- Adjustable stop that limits how far a grinding spindle can be rocked. Each fixture has two: 2,000 a year.
- Datum: the spindle's axis and the middle plane of a groove round its 92 mm rim.
- Groove: 6.5 mm wide at the rim; from 42 mm radius inward it widens to 12.5 mm.
- Nut in the groove: 12 mm long, 35.5 to 42 mm from the axis, M5 thread. The dog must carry it along when slid round.
- Fixed stop pin: 10 mm in diameter, parallel to the axis at 56.5 mm radius, crossing the whole width beside the groove.
- Odd angles are set with a gauge block between dog and pin, its size 56.5 mm × sine of the angle.
- Room: the base lies 59 mm from the axis, the upright 10.75 mm behind the middle plane.
- Load: 10 N m about the spindle, against the pin.
- Coolant and grit.

The gauge block rule fixes the flanks. Each lies 5 mm, half the pin's diameter, behind a radius at 20° from the dog's middle. When the pin touches, its centre is on that radius, so a block's size gives the sine directly.

The dog ends at 58 mm radius, 1 mm clear of the base. The pin touches at 56.7 mm, still on the flank. The body is 13 mm wide.

Below, it sits on the 92 mm rim. A tongue 6.3 mm wide enters the groove and straddles the nut with a 12.2 mm gap, so the two slide round together.

An M5 screw, its head sunk 5.5 mm, pulls nut and dog against the rim. Friction of 0.1 at 46 and 42 mm radius holds 10 N m with 10,000 / (0.1 × 88) = 1,136 N.

It is milled from quenched and tempered 42CrMo4, which resists dents from the pin without later hardening, and is phosphated.

The model, in OpenSCAD:

```openscad
// Dog.

$fn = 96;

CLEAR = [[3, 3.4], [4, 4.5], [5, 5.5], [6, 6.6], [8, 9]];  // by thread size
COUNTERBORE = [[3, 6], [5, 9.5], [6, 11], [8, 15]];
DRUM_D = 92;
STOP_D = 10;
DOG_W = 13;
DOG_TOP = 58;
DOG_FLANK = 20;  // each flank lies half the pin behind a radius at this angle
DOG_APEX = STOP_D / 2 / sin(DOG_FLANK);
DOG_TONGUE_W = 6.3;
DOG_TONGUE_R = 40;
DOG_GAP = 12.2;  // the tongue straddles the nut
DOG_GAP_TOP = 46.5;
DOG_GAP_R = 2.5;
DOG_M = 5;
DOG_SINK = 5.5;
eps = 0.01;

function polar(r, angle) = [r * cos(angle), r * sin(angle)];

module dog_outline(seat) {
    difference() {
        intersection() {
            circle(DOG_TOP, $fn = 360);
            translate([0, DOG_APEX])
                polygon([[0, 0], polar(DOG_TOP, 90 - DOG_FLANK), polar(DOG_TOP, 90 + DOG_FLANK)]);
        }
        circle(seat, $fn = 360);
        offset(r = DOG_GAP_R) offset(delta = -DOG_GAP_R)
            square([DOG_GAP, 2 * DOG_GAP_TOP], center = true);
    }
}

module counterbore_hole() {
    depth = DOG_TOP - DOG_GAP_TOP + eps;
    translate([0, 0, -depth])
        cylinder(d = lookup(DOG_M, CLEAR), h = depth);
    translate([0, 0, -DOG_SINK])
        cylinder(d = lookup(DOG_M, COUNTERBORE), h = DOG_SINK + eps);
}

difference() {
    union() {
        linear_extrude(DOG_W, center = true) dog_outline(DRUM_D / 2);
        linear_extrude(DOG_TONGUE_W, center = true) dog_outline(DOG_TONGUE_R);
    }
    translate([0, DOG_TOP, 0]) rotate([-90, 0, 0]) counterbore_hole();
}
```
